Robot joint drives have a crossed roller bearing at their output. This part holds the bearing's outer ring in its housing; 250 are needed a year.
- Bearing: 106 mm outside, outer ring about 3.9 mm wide. Its face stands 0.1 mm proud of the housing, which is 124 mm across.
- Housing: twelve M3 screws go down into the drive on a 115 mm circle, at 20° and 40° after each of six M4 screws on the same circle.
- The M4 screws fix the finished drive in the arm. Their heads, 7 mm across and 4 mm high, sit on the housing and must come out while the bearing stays clamped.
- A turning clamp, 94 mm across, lies inside at the same level. Another turning face passes 5 mm above the bearing.
- Load: 200 N m tilting and 330 N along the axis.

A flat ring, 102 mm inside, 124 mm outside and 4 mm thick, reaches 2 mm over the bearing's outer ring. Since the bearing stands 0.1 mm proud, the screws clamp it first. Less than 100 N a screw then tips the ring until its outer edge rests on the housing. The screws stand midway between the two edges, so bearing and housing each take about half of their force. One millimetre stays free under the turning face.

Twelve countersunk screws share the load. The bearing pushes at a radius of 53 mm, with 2 × 200 / (12 × 0.053) + 330 / 12 = 660 N at the worst screw. As the ring pries on the housing, that screw needs twice as much, 1.3 kN. Tightened to 2 kN, with about 1.2 N m, it keeps the bearing clamped. Their heads must be flush, because there is no height for others.

Six notches, 8 mm wide and open to the outside, clear the M4 heads by 0.5 mm a side. The drive can then be taken out of the arm without touching the bearing. At each notch only 2.5 mm of ring is left inside, so the material is 7075, with nearly twice the yield strength of 6061. The ring is turned, then drilled and notched.

The model, in OpenSCAD:

```openscad
// Outer clamp ring 25. Notched round the heads of the mounting screws.
//
// z points out of the drive; z = 0 is the back of the bearing, and the face that the ring clamps is at z = 8.

$fn = 96;
eps = 0.5;

clear = 3.4;  // ISO 273 medium

outer = 62;
bolts = 57.5;
mount_m = 4;
tie_m = 3;
tie_angles = [20, 40];
roller_out = 53;
roller_w = 8;
clamp_t = 4;
clamp_top = roller_w + clamp_t;

edge = 0.3;
sink = 2.24 * tie_m;

module ring(inner, outer, low, high, edge) {
    rotate_extrude($fn = 360)
        hull() {
            translate([inner + edge, low])
                square([outer - inner - 2 * edge, high - low]);
            translate([inner, low + edge])
                square([outer - inner, high - low - 2 * edge]);
        }
}

// A countersunk through hole, down from z = 0
module passing(d, depth, sink) {
    rotate_extrude()
        polygon([
            [0, -depth],
            [d / 2, -depth],
            [d / 2, -(sink - d) / 2],
            [sink / 2, 0],
            [sink / 2, eps],
            [0, eps]
        ]);
}

module slot(length, d, height) {
    hull()
        for (x = [-length / 2, length / 2])
            translate([x, 0, 0])
                cylinder(d = d, h = height);
}

difference() {
    ring(roller_out - 2, outer, roller_w, clamp_top, edge);

    for (k = [0:5])
        rotate([0, 0, 60 * k])
            translate([bolts + 5, 0, roller_w - eps])
                slot(10, 2 * mount_m, clamp_t + 2 * eps);

    for (first = tie_angles, k = [0:5])
        rotate([0, 0, first + 60 * k])
            translate([bolts, 0, clamp_top])
                passing(clear, clamp_t + 1, sink);
}
```
